- A brittle 3 mm plastic panel hangs 22 mm behind a rover's rear wall, face to face. This part keeps that distance where a long M3 screw pulls the panel towards the wall.
- Datum: the screw's axis, at the wall's outer face.
- Wall: 2 mm aluminium sheet with a reamed 5.00 mm hole on the axis. A rail must lie flat against its inner face.
- Panel: a 3.4 mm hole on the same axis.
- Clamping load: about 300 N.
- When the screw is taken out for service, the part must stay on the rover and not drop into the sand.
- Six a year.

A loose tube would keep the distance, but it would fall out with the screw. So I give the tube a spigot: 5.03 mm across, pressed into the wall's 5.00 mm hole. It is 1.8 mm long in a 2 mm wall, which keeps it 0.2 mm clear of the rail behind.

The body is 22 mm long and 6.5 mm across, with a 3.4 mm bore for the screw. It is turned from 6061 bar.

The edges are broken by 0.3 mm. What is left of the shoulder is a ring of about 7.5 mm², which presses on the wall at 300 / 7.5 = 40 MPa. At the panel the ring is 14.8 mm², or 20 MPa, which the plastic bears. Without the spacer, the same screw would bend the panel inward until it cracked.

The model, in FreeCAD:

```python
"""Tongue spacer."""

import FreeCAD as App
import Part
from FreeCAD import Vector

M3 = 3
CLEAR = {2: 2.4, 3: 3.4, 4: 4.5, 6: 6.6}
PRESS = 0.03  # a turned spigot's size over its reamed hole


class Round:
    """A turned piece: steps of (diameter, z where it ends), and its chamfers."""

    def __init__(self, start, outside, inside, edge):
        self.start = start
        self.outside = outside
        self.inside = inside
        self.edge = edge


HALF_L = 205
THICK, THIN = 3, 2  # side walls, lid, panels and arm plates; floor, end walls and brackets
BACK_X = -230
TONGUE_GAP, TONGUE_SEAT = -HALF_L - BACK_X - THICK, 5  # the spacers are pressed into the rear wall
TONGUE_SPACER = Round(0.2 - THIN, [(TONGUE_SEAT + PRESS, 0), (6.5, TONGUE_GAP)], [(CLEAR[M3], TONGUE_GAP)], 0.3)


def contour(shape, inside=False):
    """(diameter, z) along the outside or the bore of a turned piece, its proud corners chamfered."""
    steps, way, points, z = shape.inside if inside else shape.outside, -1 if inside else 1, [], shape.start
    for k, (d, end) in enumerate(steps):
        before, after = (min(shape.edge, 0.3 * way * (d - steps[n][0])) if 0 <= n < len(steps) else shape.edge for n in (k - 1, k + 1))
        points += [(d - 2 * way * before, z), (d, z + before)] if before > 0.05 else [(d, z)]
        points += [(d, end - after), (d - 2 * way * after, end)] if after > 0.05 else [(d, end)]
        z = end
    return points


def section(shape):
    """The half section of a turned piece, to be revolved about z."""
    bore = contour(shape, inside=True) or [(0, shape.start), (0, shape.outside[-1][1])]
    points = [Vector(d / 2, 0, z) for d, z in contour(shape) + bore[::-1]]
    return Part.Face(Part.makePolygon(points + points[:1]))


spacer = section(TONGUE_SPACER).revolve(Vector(0, 0, 0), Vector(0, 0, 1), 360)

result = spacer
Part.show(result)
```
